- Fills the lower part of a board outlet in a machine's side cover, so that only the slot for the boards stays open.
- All positions are from the deck's top face, the deck's straight edge and the opening's middle.
- The opening is 606 mm wide and begins 2 mm below the deck's top. The cover's outer face lies 20 mm beyond the deck's edge, and the panel should sit flush with it.
- Boards leave above the panel; their lowest parts pass 125 mm above the deck.
- The deck has two M5 threads, 23 mm in from its edge and 550 mm apart. They are reached through the opening.
- Hands may lean on its top with 100 N, and sleeves brush over it.
- Visible, indoors; 300 a year.

Boards set the height: the panel stops 115 mm above the deck, 10 mm under the lowest parts. It is 602 mm wide, which leaves 2 mm at each side of the opening for paint and fitting.

Three flats and two bends do the whole job. A 55 mm foot lies on the deck and carries the two screw holes. The upright then stands flush with the cover. Its top edge turns inward by 16 mm, so hands and sleeves meet a round bend instead of a cut edge, and the long free edge is stiffened.

With 100 N spread along the top, the lower bend sees 100 x 112 = 11,200 N mm. On 602 mm of 3 mm sheet that is 12 MPa, so the bend holds. The foot is weaker, for only two screws hold it down, 26 mm from its ends. When the panel is pushed inward, each takes 5,600 N mm on a strip of about 52 mm, less the 5.5 mm hole. In 2 mm DC01 that would be 5,600 / (46.5 x 2² / 6) = 181 MPa, and DC01 may yield from 140 MPa. A hand that leans at one end puts nearly all 11,200 N mm on one screw, which would double the stress to about 360 MPa, and the foot could stay bent at its screws. So the sheet is 3 mm S235: a hand at one end gives 11,200 / (46.5 x 3² / 6) = 161 MPa, and S235 yields from 235 MPa. The panel is cut by laser, bent and powder coated to match the cover. No screws show on its face.

The part in build123d (millimetres):

```python
"""Filler panel, drawn where it stands in the machine: the deck's top is at z = 768, its edge at x = 568, and the opening's middle at y = 0. +X points out of the machine."""

import math
from functools import cache
from typing import NamedTuple
from build123d import *

X, Y, Z = Vector(1, 0, 0), Vector(0, 1, 0), Vector(0, 0, 1)
CUT = Mode.SUBTRACT
BOTH = (-1, 1)
CLEARANCE = {2: 2.4, 2.5: 2.9, 3: 3.4, 4: 4.5, 5: 5.5, 6: 6.6, 8: 9, 10: 11, 12: 13.5}  # ISO 273, medium
COUNTERBORE = {2: 4.4, 2.5: 5.5, 3: 6.5, 4: 8.5, 5: 10.5, 6: 11.5, 8: 15, 10: 18, 12: 20.5}
CAP = "ISO4762"
BUTTON = "ISO7380"


class Fix(NamedTuple):
    """A set of like screws: size, the way they are driven, the thickness they clamp, and where their heads bear."""

    d: float
    length: float
    way: Vector
    grip: float
    seats: list
    norm: str = CAP


def corner_arc(before, corner, after):
    """Start, middle and end of the arc that rounds a corner (u, v, radius)."""
    a, b, c = (Vector(*p[:2]) for p in (before, corner, after))
    back, on = (a - b).normalized(), (c - b).normalized()
    half = math.radians(back.get_angle(on)) / 2
    reach = corner[2] / math.tan(half)
    return b + back * reach, b + (back + on).normalized() * (corner[2] / math.sin(half) - corner[2]), b + on * reach


def outline(points):
    """A flat face through corners (u, v), or (u, v, radius) where they are rounded."""
    corners = [corner_arc(points[k - 1], p, points[(k + 1) % len(points)]) if len(p) > 2 and p[2] else (Vector(*p[:2]),) for k, p in enumerate(points)]
    edges = []
    for here, following in zip(corners, corners[1:] + corners[:1]):
        if len(here) == 3:
            edges.append(Edge.make_three_point_arc(*here))
        if (following[0] - here[-1]).length > 1e-6:
            edges.append(Edge.make_line(here[-1], following[0]))
    return Face(Wire(edges))


def prism(axis, span, *outlines, mode=Mode.ADD, taper=0):
    """Sketches on (y, z), (x, z) or (x, y), extruded along the axis from span[0] to span[1]."""
    way, plane = {"x": (X, Plane.YZ), "y": (Y, Plane.XZ), "z": (Z, Plane.XY)}[axis]
    faces = [Pos(way * span[0]) * (plane * outline(points)) for points in outlines]
    way = way * math.copysign(1, span[1] - span[0])
    extrude([face if face.normal_at().dot(way) > 0 else -face for face in faces], amount=abs(span[1] - span[0]), taper=taper, mode=mode)


def aimed(at, way, x_dir=None):
    """The place at a point whose Z axis points along way."""
    return Location(Plane(origin=at, x_dir=x_dir, z_dir=way))


def rods(points, way, d, length, mode=Mode.ADD):
    with Locations(*[aimed(p, way) for p in points]):
        Cylinder(d / 2, length, align=(Align.CENTER, Align.CENTER, Align.MIN), mode=mode)


def bores(points, way, d, length):
    rods(points, way, d, length, CUT)


def folded(axis, span, line, thickness, radius=None):
    """Sheet bent along a line of corners; the metal lies to the line's left. A third number is that bend's inner radius."""
    points = [Vector(*p[:2]) for p in line]
    normals = [Z.cross(b - a).normalized() for a, b in zip(points, points[1:])]
    face, back = [], []
    for k, point in enumerate(points):
        before, after = normals[max(k - 1, 0)], normals[min(k, len(normals) - 1)]
        behind = point + (before + after) * (thickness / (1 + before.dot(after)))
        inner = line[k][2] if len(line[k]) > 2 else radius or thickness
        turn = before.cross(after).Z
        radii = (0, 0) if abs(turn) < 1e-9 else (inner + thickness, inner) if turn > 0 else (inner, inner + thickness)
        face.append((point.X, point.Y, radii[0]))
        back.append((behind.X, behind.Y, radii[1]))
    prism(axis, span, face + back[::-1])


def clear(*fixes, sink=0):
    """Clearance holes for screws, counterbored from sink before their seats."""
    for fix in fixes:
        bores(fix.seats, fix.way, CLEARANCE[fix.d], fix.grip)
        if sink:
            bores(fix.seats, -fix.way, COUNTERBORE[fix.d], sink)


PIECES = {}
S235 = "mild steel S235"
LIGHT = "#d3d6d8 paint"


def piece(name, **entry):
    def listed(make):
        PIECES[name] = {key: value for key, value in entry.items() if value}
        make = cache(make)
        make.name = name
        return make

    return listed


def made(name, material, finish, **more):
    return piece(name, folder=name.lower().replace(" ", "_"), material=material, finish=finish, **more)


RIGHT = 570
FILLER_SHEET = 3  # at 2 a hand's push could bend the foot at its screws
DECK = 768
OPENING, OPENING_Z = 303, (883, 1062)
CENTRE_PROUD = 18
FILLER_FIX = Fix(5, 10, -Z, FILLER_SHEET, [(545, s * 275, DECK + FILLER_SHEET) for s in BOTH], BUTTON)


@made("Filler panel", S235, LIGHT)
def make_filler_panel():
    face = RIGHT + CENTRE_PROUD
    with BuildPart() as part:
        folded("y", (2 - OPENING, OPENING - 2), [(FILLER_FIX.seats[0][0] - 12, DECK), (face, DECK), (face, OPENING_Z[0]), (face - 16, OPENING_Z[0])], FILLER_SHEET)
        clear(FILLER_FIX)
    return part.part


result = make_filler_panel()
```
